- Keeps six gripper fingers evenly spaced inside a spindle shaft that turns at 11,900 rpm. It carries none of the clamping force.
- Heights are above the spindle's nose face.
- Shaft: bore 28 mm, ending at a web at height 75. A groove for the fingers' heels ends at 54.6 and must stay open. The only way in is from the nose. Outside, the shaft is 50 here, and from 66 to 82 it is the seat of a precision spindle bearing.
- Fingers: 60 degrees apart; tails 6 wide, reaching up to 59, between radii 8.7 and 12.8. As a finger folds, its tail swings out to radius 13.8 and rises 0.6. Each finger is taken out singly, toward the axis.
- Drawbar through the middle: a 21 collar at 71 to 75, which moves down 10.5. Below it is a 12 mm hexagon, which a socket key from the nose must reach at assembly.
- 300 a year, one per spindle.

This is a ring with six slots in its lower end, like a castle nut. It is turned from 42CrMo4 and the slots are milled.

The slots are 6.2 wide, so a tail has 0.1 of play on each side and can still rock. They run through the whole wall: outward because the tail swings to radius 13.8, and inward so that a finger can be drawn out toward the axis. They are 5.5 deep, which leaves 0.9 above a tail that has risen to 59.6.

The ring fills the bore from 55 to the web at 75. The web sets its height when it is pressed in, and its lower end stays 0.4 clear of the heels' groove. Its outside is 28.03 in the 28 bore. That press fit is enough, since only the fingers' sideways forces reach it. But it also swells the shaft's 50 outside by up to 0.008, which is too much under the spindle bearing that sits there from 66 up. So the ring is pressed in once the shaft is hardened and its 28 bore is finished, and the bearing seats are finish ground after that, which takes the swelling off. The shaft's designer is asked to put the work in this order. From then on the ring stays in, since without it the seat would shrink by as much.

The 22 bore clears the drawbar's collar by 0.5 all round and leaves room for a socket key round the hexagon.

The part in FreeCAD (millimetres):

```python
"""Retainer."""

import FreeCAD as App
import Part
from FreeCAD import Vector

UP = Vector(0, 0, 1)
EDGE = 0.5  # break on turned edges

GRIPPER_BORE = 28
FINGERS = 6
FINGER_TAIL_W = 6
STOP_Z = 75
TOOTH_Z, TOOTH_TOP = 55, 60.5  # of the castellated retainer


def radial_slots(width, inner_r, outer_r, angles):
    slot = Part.makeBox(outer_r - inner_r, width, TOOTH_TOP - TOOTH_Z, Vector(inner_r, -width / 2, TOOTH_Z))
    return [slot.rotated(Vector(0, 0, 0), UP, a) for a in angles]


height = STOP_Z - TOOTH_Z
base = Vector(0, 0, TOOTH_Z)
retainer = Part.makeCylinder((GRIPPER_BORE + 0.03) / 2, height, base)  # pressed in before the shaft's bearing seats are finish ground
retainer = retainer.cut(Part.makeCylinder(22 / 2, height, base))
retainer = retainer.makeChamfer(EDGE, [e for e in retainer.Edges if isinstance(e.Curve, Part.Circle)])
retainer = retainer.cut(radial_slots(FINGER_TAIL_W + 0.2, 8, GRIPPER_BORE / 2 + 2, range(0, 360, 360 // FINGERS)))

result = retainer
Part.show(result)
```
